A drone's propeller has two hinged blades, and this hub joins them to the motor. It lies on the motor's flat top, 66 mm across, where four M3 threads sit at x ±5.5 and y ±10 mm from the shaft. A shaft head 12 mm across stands 2.5 mm proud in the middle and sets the centre. Each blade turns on a bush with a 22 mm washer under it, at x ±24 mm. An M4 x 16 screw comes down through a 2.5 mm strap and the 8 mm bush, and has to be held by the hub without touching the motor. At 6,650 rpm each blade pulls outward with 2.15 kN; lift is 98 N and torque 3 N m. The hub works wet and outdoors. The yearly need is 4,000.

The M4 screw decides the thickness. Strap and bush use 10.5 mm of its 16, so 5.5 mm is left for thread. A 6 mm plate takes all of that and keeps the tip 0.5 mm off the motor.

The shape is flat, so it is laser-cut from 6061-T6. The holes that matter are then drilled, reamed and tapped in a jig. The 12.1 mm bore centres on the shaft head.

Each end is 22 mm wide, to back the whole washer. The middle swells to a 33 mm circle, which leaves metal round the bore and the four screw holes. Fillets of 4 mm join the two. If the strap carried nothing, the section at a pivot hole would see 2,150 / (18 x 6) = 20 MPa of tension. The blade's middle lies 6.65 mm above the plate's, so bending would add up to 2,150 x 6.65 / (18 x 6² / 6) = 132 MPa. Together that is 152 MPa, and 6061-T6 yields at 240 MPa or more.

The four screws stand 11.4 mm from the axis, so 3 N m puts 66 N on each. Anodising covers all but the threads and fits.

CAD program (build123d, mm):

```python
"""Propeller hub."""

from build123d import *

M4 = 4
M3_CLEAR = 3.4
BLADE_PIVOT = 24
HUB_T, HUB_W, HUB_D, HUB_BORE = 6, 22, 33, 12.1
HUB_SCREWS = [(sx * 5.5, sy * 10) for sx in (1, -1) for sy in (1, -1)]

with BuildPart() as hub:
    with BuildSketch() as flat:
        SlotCenterToCenter(2 * BLADE_PIVOT, HUB_W)
        Circle(HUB_D / 2)
        fillet(flat.vertices().filter_by(lambda v: abs(v.X) < HUB_D / 2), 4)
        Circle(HUB_BORE / 2, mode=Mode.SUBTRACT)
        with Locations(*HUB_SCREWS):
            Circle(M3_CLEAR / 2, mode=Mode.SUBTRACT)
        with PolarLocations(BLADE_PIVOT, 2):
            Circle(M4 / 2, mode=Mode.SUBTRACT)
    extrude(amount=HUB_T)

result = hub.part
```
